An indoor robot's moulded outer shell is tied to a steel deck at four points, and this part makes each tie; that comes to 240 a year. At each point a spacer, 20 mm in diameter, reaches in from the shell and ends in a flat face. An M6 screw comes through the spacer, 19 mm above the deck.

The deck has an M6 nut 21 mm inboard of that face's nominal place. The moulding varies, so the face may stand up to 2.5 mm nearer or further. The joint must still pull up tight without bending the shell, and then be locked from above. The shell's weight rests elsewhere. A knock on the shell can load one tie with 80 N along the screw. There is no room to hold a nut behind the spacer.

The variation lies along the spacer, so the tie has to slide that way and then lock. A folded angle does it: the upright meets the spacer, and the foot has a slot for the deck screw. The slot gives 4 mm each way against the 2.5 mm asked.

I use 3 mm S235, 24 mm wide, laser-cut, folded once and zinc-plated. An 8.7 mm hole in the upright takes a clinch nut, so the long screw needs no spanner behind it. Tightening that screw first draws the loose angle up to the spacer; the deck screw then fixes it where it stands.

A knock of 80 N, 17.5 mm above the foot's middle, gives 1.4 N m. Beside the slot 17.4 mm of width is left, so the stress is about 54 MPa.

CAD program (CadQuery, mm):

```python
"""Shell angle."""

import cadquery as cq

SONAR_Z = 312
SHEET_T = 3
CLINCH = {4: (5.4, 7.9, 2), 6: (8.7, 11, 4)}  # self-clinching nuts: hole, body, height
DECK_Z = 290
DECK_TOP = DECK_Z + SHEET_T
ANGLE_W, ANGLE_L, ANGLE_SCREW, ANGLE_SET = 24, 34, 21, 4

t, axis = SHEET_T, SONAR_Z - DECK_TOP
height = axis + 11

# The section of the bent sheet, with an inside radius of one thickness
angle = (
    cq.Workplane("XZ")
    .moveTo(-ANGLE_L, 0)
    .lineTo(-2 * t, 0)
    .tangentArcPoint((0, 2 * t), relative=False)
    .lineTo(0, height)
    .lineTo(-t, height)
    .lineTo(-t, 2 * t)
    .tangentArcPoint((-2 * t, t), relative=False)
    .lineTo(-ANGLE_L, t)
    .close()
    .extrude(ANGLE_W / 2, both=True)
)

# Rounded corners of the foot and of the flange
angle = angle.edges("|Z and <X").fillet(5)
angle = angle.edges("|X and >Z").fillet(5)

# Slot for the screw in the foot, hole for the clinch nut in the flange
slot = (
    cq.Workplane("XY", origin=(-ANGLE_SCREW, 0, 0))
    .slot2D(2 * ANGLE_SET + 6.6, 6.6)
    .extrude(t)
)
nut_hole = (
    cq.Workplane("YZ", origin=(-t, 0, axis))
    .circle(CLINCH[6][0] / 2)
    .extrude(t)
)

result = angle.cut(slot).cut(nut_hole)
```
